Behind a servo motor's winding, this shield carries the rear bearing and houses the encoder. From its joint face rearward it meets a housing with an 85 bore, four M4 threads on a 96 circle 28° off horizontal and a 3 mm dowel 22 to the left, seen from the rear, and 44 up; a 40 × 12 bearing from -11 to 1 that must slide, with a 40.6 wave spring, 3.6 free and 2 compressed, behind it; a shaft of 17 at most from there; a 36 mm encoder whose plate lies at 11 on two M3 screws, 27 to either side; an M4 earth lug, its lead coming from the winding's side; and at 40 a cover with an 85 spigot and four M4 screws on a 103 circle, 56° off horizontal. A 25.4 square connector sits on top, 49 up, at 22 and 14 to the left of centre, seen from the rear, with M3 screws on a 19.8 square; loads are 290 N across and 240 N along, with hosing, for 10,000 motors a year.

Heavy corners for screws and a deep encoder room suit a gravity die casting in A356, turned on both sides. A 4 mm floor divides bearing from encoder.

The bearing's hub stands forward of the joint, which saves length. Its seat is 40.02 mm, so the bearing slides. The spring lies in a 41 mm undercut, 4 mm long: longer than the free spring, which stays captive yet presses on the bearing, never on the undercut's lip. A groove for an O-ring stops the outer ring from creeping.

A spigot with its own O-ring centres the shield in the housing. The housing screws sit 29 mm deep in counterbores, so M4 × 20 is enough instead of a screw through all 40 mm. Three bosses, faced at 11 mm, carry encoder plate and earth lug. The earth lead's 10 mm hole flares toward the winding, so that the lug finds its way through. The connector's screw holes are blind.

The model, in CadQuery:

```python
"""Rear shield.

z = 0 is its joint face; z rises to the rear, and y is up.
Names that end in _Y are distances behind the motor's mounting face, which lies 157 in front of the joint.
"""

import math
import cadquery as cq

ROUND_R = 50                    # stands out of the flats at both sides and underneath
HALF = 49                       # axis to flat
FLAT, FACET_ANGLE = 27.3, 30    # half the flat on top and underneath, and the facet beside it
SIDE_FLAT, SIDE_ANGLE = 23.5, 20    # the same at both sides
NOTCH, NOTCH_R, NOSE_R = 33.8, 6.8, 2.5     # corner relief, which leaves a way to the screws that mount the motor at its front
STOCK = 1.2
SCREW_CIRCLE, SCREW_SPREAD = 103, 11            # the cover's screws: one near each diagonal, 11 degrees off it toward the vertical
CLEAR_M4 = 4.5
SINK_D = 7.5
SPIGOT_L, SPIGOT_PLAY, SPIGOT_WALL = 6, 0.04, 3.5
GROOVE_W = 2.1
GROOVE_DEPTH = 1.13
GROOVE_AT = 3
DOWEL_AT = (-22, 44)
DOWEL_D = 3
DOWEL_PLAY = 0.2
DOWEL_HOLE = 5
REAR_OD = 40
REAR_W = 12
REAR_Y = 146
SPRING_ROOM = 2
SPRING_GROOVE_D = 41
SPRING_GROOVE_W = 4                                            # longer than the free spring, which so bears on the bearing and never on the undercut's lip
CREEP_RING_Y = REAR_Y + REAR_W / 2                             # an O-ring keeps the rear bearing from creeping in its seat
SHIELD_Y = 157
REAR_SEAT_D = 85
REAR_CIRCLE, REAR_ANGLE = 96, 28
M4_THREAD, M4_DRILL = 12.5, 15                  # depths
COVER_Y = 197
SHIELD_L = COVER_Y - SHIELD_Y
SHIELD_DRAFT, SHIELD_WEB, SHIELD_RIBS = 0.8, 4, 4
SHIELD_FLOOR = REAR_Y + REAR_W + SPRING_ROOM - SHIELD_Y
REAR_HUB_D, REAR_HUB_Y, SHAFT_HOLE_D = 47, 145, 24
BOSS_TOP, BOSS_D = 11, 8
SHIELD_SEAT = 11
ENCODER_SCREW_R = 27
LUG_AT, LEAD_WAY_AT = (13, -29), (29, 12)
LEAD_WAY_D, LEAD_WAY_FLARE = 10, 12             # the way opens toward the winding, as a funnel for the earth lug
ELBOW_X = 14
SIGNAL_Y = 179
BASE_HOLES = 19.8
LEAD_HOLE_D = 16
BASE_THREAD, BASE_DRILL = 4.3, 5.1              # blind, so that nothing passes the base's seal


def polar(radius, angle):
    return radius * math.cos(math.radians(angle)), radius * math.sin(math.radians(angle))


def tan(angle):
    return math.tan(math.radians(angle))


def mirrored(x, y):
    return [(x, y), (-x, y), (-x, -y), (x, -y)]


COVER_SCREWS = mirrored(*polar(SCREW_CIRCLE / 2, 45 + SCREW_SPREAD))
SHIELD_SCREWS = mirrored(*polar(REAR_CIRCLE / 2, REAR_ANGLE))
ENCODER_SCREWS = [polar(ENCODER_SCREW_R, a) for a in (0, 180)]
BASE_SCREWS = mirrored(BASE_HOLES / 2, BASE_HOLES / 2)


def turned(*points):
    """A solid turned about z, from (radius, z) or (radius, z, corner radius)."""
    outline = [p[:2] for p in points]
    section = cq.Sketch().polygon([*outline, outline[0]])
    for r, z, corner in (p for p in points if len(p) == 3):
        section = section.reset().vertices(cq.selectors.NearestToPointSelector((r, z, 0))).fillet(corner)
    return cq.Workplane("XZ").placeSketch(section.reset()).revolve(360, (0, 0, 0), (0, 1, 0))


def arc(centre, radius, start, end):
    """Start, middle and end of an arc between two angles."""
    spots = [polar(radius, a) for a in (start, (start + end) / 2, end)]
    return [(centre[0] + x, centre[1] + y) for x, y in spots]


def body_section(z, inset=0, top=HALF):
    """The outline that housing, rear shield and cover share, at height z and drawn in by inset."""
    nose, side_nose = HALF - (NOTCH - FLAT) * tan(FACET_ANGLE), HALF - (NOTCH - SIDE_FLAT) * tan(SIDE_ANGLE)
    half, round_r, nose_r, notch_r = HALF - inset, ROUND_R - inset, NOSE_R - inset, NOTCH_R + inset
    nose_x, nose_y = NOTCH - NOSE_R, nose - NOSE_R * tan((90 - FACET_ANGLE) / 2)
    side_x, side_y = side_nose - NOSE_R * tan((90 - SIDE_ANGLE) / 2), NOTCH - NOSE_R
    flat, side_flat = FLAT - inset * tan(FACET_ANGLE / 2), SIDE_FLAT - inset * tan(SIDE_ANGLE / 2)
    bulge = math.degrees(math.acos(half / round_r))

    # Underneath, the round fills the notch and runs into its upright side
    notch_x = NOTCH + NOTCH_R
    notch_y = math.sqrt((ROUND_R + NOTCH_R) ** 2 - notch_x ** 2)
    lean = math.degrees(math.atan2(notch_y, notch_x))
    notch_end = math.degrees(math.asin((NOTCH - inset) / round_r))

    # Each run is a corner or a chain of arcs; straight lines join the runs
    right = [
        [(flat, -half)],
        arc((nose_x, -nose_y), nose_r, FACET_ANGLE - 90, 0),
        arc((notch_x, -notch_y), notch_r, 180, 180 - lean) + arc((0, 0), round_r, -lean, -notch_end)[1:],
        arc((side_x, -side_y), nose_r, -90, -SIDE_ANGLE),
        [(half, -side_flat)],
        arc((0, 0), round_r, -bulge, bulge),
        [(half, side_flat)],
        arc((side_x, side_y), nose_r, SIDE_ANGLE, 90),
        arc((notch_x, notch_x), notch_r, 270, 180),
        arc((nose_x, nose_y), nose_r, 0, 90 - FACET_ANGLE),
        [(flat - (top - HALF) / tan(FACET_ANGLE), top - inset)],
    ]
    left = [[(-x, y) for x, y in reversed(run)] for run in reversed(right)]
    runs = [arc((0, 0), round_r, -90 - bulge, -90 + bulge), *right, *left]

    section = cq.Workplane("XY", origin=(0, 0, z)).moveTo(*runs[-1][-1])
    for run in runs:
        section = section.lineTo(*run[0])
        for middle, end in zip(run[1::2], run[2::2]):
            section = section.threePointArc(middle, end)
    return section.close().val()


def spigot_profile(bore_d, face, way):
    """The turned outside of a spigot that stands on z = face and points along way, from its root to its tip."""
    r = (bore_d - SPIGOT_PLAY) / 2
    near, far = GROOVE_AT - GROOVE_W / 2, GROOVE_AT + GROOVE_W / 2
    steps = [(r, 0), (r, near), (r - GROOVE_DEPTH, near), (r - GROOVE_DEPTH, far), (r, far), (r, SPIGOT_L - 0.5), (r - 0.5, SPIGOT_L)]
    return [(radius, face + way * z) for radius, z in steps]


def spigot_cut(bore_d, face, way):
    """What the lathe takes off a cast spigot and the face round it."""
    tip, clear, inner = face + way * SPIGOT_L, face + way * (SPIGOT_L + 2), bore_d / 2 - SPIGOT_WALL - 1
    return turned(*spigot_profile(bore_d, face, way), (inner, tip), (inner, clear), (2 * HALF, clear), (2 * HALF, face))


def tapped_hole(d, pitch, thread, drill):
    """A tapped hole that runs down from z = 0, with its tap drill's point."""
    core = (d - pitch) / 2
    return turned((0, 0), (d / 2, 0), (d / 2, -thread), (core, -thread), (core, -drill), (0, -drill - core * tan(20)))


def dowel_hole(d, depth):
    """A reamed hole that runs up from z = 0, with the end of its pilot hole."""
    pilot = d / 2 - 0.1
    return turned((0, 0), (d / 2, 0), (d / 2, depth), (pilot, depth), (pilot, depth + 0.6), (0, depth + 0.6 + pilot * tan(20)))


def elbow_seat(x, z):
    """The lead hole and four blind M3 holes under an M23 flange, 19.8 square."""
    seat = cq.Workplane("XZ", origin=(x, HALF, z)).circle(LEAD_HOLE_D / 2).extrude(LEAD_HOLE_D)
    screw = tapped_hole(3, 0.5, BASE_THREAD, BASE_DRILL).rotate((0, 0, 0), (1, 0, 0), -90)
    for dx, dz in BASE_SCREWS:
        seat = seat.union(screw.translate((x + dx, HALF, z + dz)))
    return seat


def shield_casting():
    face, back, tip = -STOCK, SHIELD_L + STOCK, -SPIGOT_L - STOCK
    nose, floor, deck = REAR_HUB_Y - SHIELD_Y - STOCK, SHIELD_FLOOR, SHIELD_FLOOR + SHIELD_WEB
    seat_r, hub_r, bore_r = REAR_SEAT_D / 2, REAR_HUB_D / 2, REAR_OD / 2 - STOCK
    top = HALF + STOCK + 0.5
    body = cq.Solid.makeLoft(
        [body_section(face, 0, top), body_section(back, (back - face) * tan(SHIELD_DRAFT), top)], True
    )
    casting = (
        cq.Workplane(obj=body)
        .union(turned((0, tip), (seat_r + STOCK, tip), (seat_r + STOCK + 0.3, face, 1.5), (seat_r + STOCK + 2.3, face), (0, 0)))
        .cut(turned((0, tip), (seat_r - SPIGOT_WALL, tip), (seat_r - SPIGOT_WALL - 0.6, floor, 1.5), (0, floor)))
    )
    # Bearing hub and its ribs
    casting = casting.union(turned((bore_r, nose), (hub_r, nose), (hub_r + 0.7, floor, 1.5), (hub_r + 3, floor), (0, deck),
                                   (0, floor - STOCK), (bore_r - 0.7, floor - STOCK, 1.5)))
    narrowing = 2 * floor * tan(5)
    ribs = (
        cq.Workplane("XY")
        .polarArray((hub_r + seat_r - SPIGOT_WALL) / 2, 45, 360, SHIELD_RIBS)
        .rect(seat_r - SPIGOT_WALL - hub_r + 3 - narrowing, SHIELD_WEB - narrowing)
        .extrude(floor, taper=-5)
    )
    casting = casting.union(ribs)
    # Encoder room, with bosses for the spring plate and the earth lug
    casting = casting.cut(turned((0, back), (seat_r - STOCK, back), (seat_r - STOCK - 1, deck, 2), (0, deck)))
    bosses = (
        cq.Workplane("XY", origin=(0, 0, deck))
        .pushPoints([*ENCODER_SCREWS, LUG_AT])
        .circle(BOSS_D / 2 + 0.5)
        .extrude(BOSS_TOP + STOCK - deck, taper=5)
    )
    shaft_r, shaft_end = SHAFT_HOLE_D / 2, floor - STOCK
    shaft_hole = turned((0, deck), (shaft_r, deck), (shaft_r - (deck - shaft_end) * tan(5), shaft_end), (0, shaft_end))
    lead_r = LEAD_WAY_D / 2
    lead_way = turned((0, floor), (lead_r + SHIELD_WEB * tan(LEAD_WAY_FLARE), floor), (lead_r, deck), (0, deck))
    return casting.union(bosses).cut(shaft_hole).cut(lead_way.translate((*LEAD_WAY_AT, 0)))


def shield_bore_profile():
    """Hub face and sliding seat of the rear bearing, from the front."""
    r, nose = REAR_OD / 2 + 0.01, REAR_HUB_Y - SHIELD_Y
    return [(REAR_HUB_D / 2 + 1, nose), (r + 1, nose), (r, nose + 1.7), (r, SHIELD_FLOOR), (SHAFT_HOLE_D / 2 - 1, SHIELD_FLOOR)]


def cover_seat_profile():
    """The shield's seat for the cover, from the rear."""
    r = REAR_SEAT_D / 2
    return [(r + 0.5, SHIELD_L), (r, SHIELD_L - 1), (r, SHIELD_L - SPIGOT_L - 0.5), (r - 2, SHIELD_L - SPIGOT_L - 2.5)]


clear = REAR_HUB_Y - SHIELD_Y - 2
spring_groove = (
    cq.Workplane("XY", origin=(0, 0, SHIELD_FLOOR - SPRING_GROOVE_W))
    .circle(SPRING_GROOVE_D / 2)
    .extrude(SPRING_GROOVE_W)
)
creep_groove = (
    cq.Workplane("XY", origin=(0, 0, CREEP_RING_Y - SHIELD_Y - GROOVE_W / 2))
    .circle(REAR_OD / 2 + GROOVE_DEPTH)
    .extrude(GROOVE_W)
)
# Its upper and rear sides are the milled top and the joint with the cover
envelope = (
    cq.Workplane("XY")
    .box(4 * HALF, 4 * HALF, 4 * HALF, centered=(True, False, False))
    .translate((0, -3 * HALF, SHIELD_L - 4 * HALF))
)

shield = (
    shield_casting()
    .cut(spigot_cut(REAR_SEAT_D, 0, -1))
    .cut(turned(*shield_bore_profile(), (0, SHIELD_FLOOR), (0, clear), (REAR_HUB_D / 2 + 1, clear)))
    .cut(spring_groove)
    .cut(creep_groove)
    .cut(dowel_hole(DOWEL_D + DOWEL_PLAY, DOWEL_HOLE).translate((*DOWEL_AT, 0)))
    .intersect(envelope)
    .cut(turned((0, SHIELD_L), *cover_seat_profile(), (0, cover_seat_profile()[-1][1])))
    .copyWorkplane(cq.Workplane("XY", origin=(0, 0, SHIELD_L)))
    .pushPoints(SHIELD_SCREWS)
    .cboreHole(CLEAR_M4, SINK_D, SHIELD_L - SHIELD_SEAT)
)
for x, y in COVER_SCREWS:
    shield = shield.cut(tapped_hole(4, 0.7, M4_THREAD, M4_DRILL).translate((x, y, SHIELD_L)))
for spots, d in ((ENCODER_SCREWS, 3), ([LUG_AT], 4)):
    facing = cq.Workplane("XY", origin=(0, 0, BOSS_TOP)).pushPoints(spots).circle(BOSS_D * 0.75).extrude(2)
    holes = cq.Workplane("XY", origin=(0, 0, -1)).pushPoints(spots).circle(d / 2).extrude(BOSS_TOP + 1)
    shield = shield.cut(facing).cut(holes)
shield = shield.cut(elbow_seat(-ELBOW_X, SIGNAL_Y - SHIELD_Y))

result = shield
```
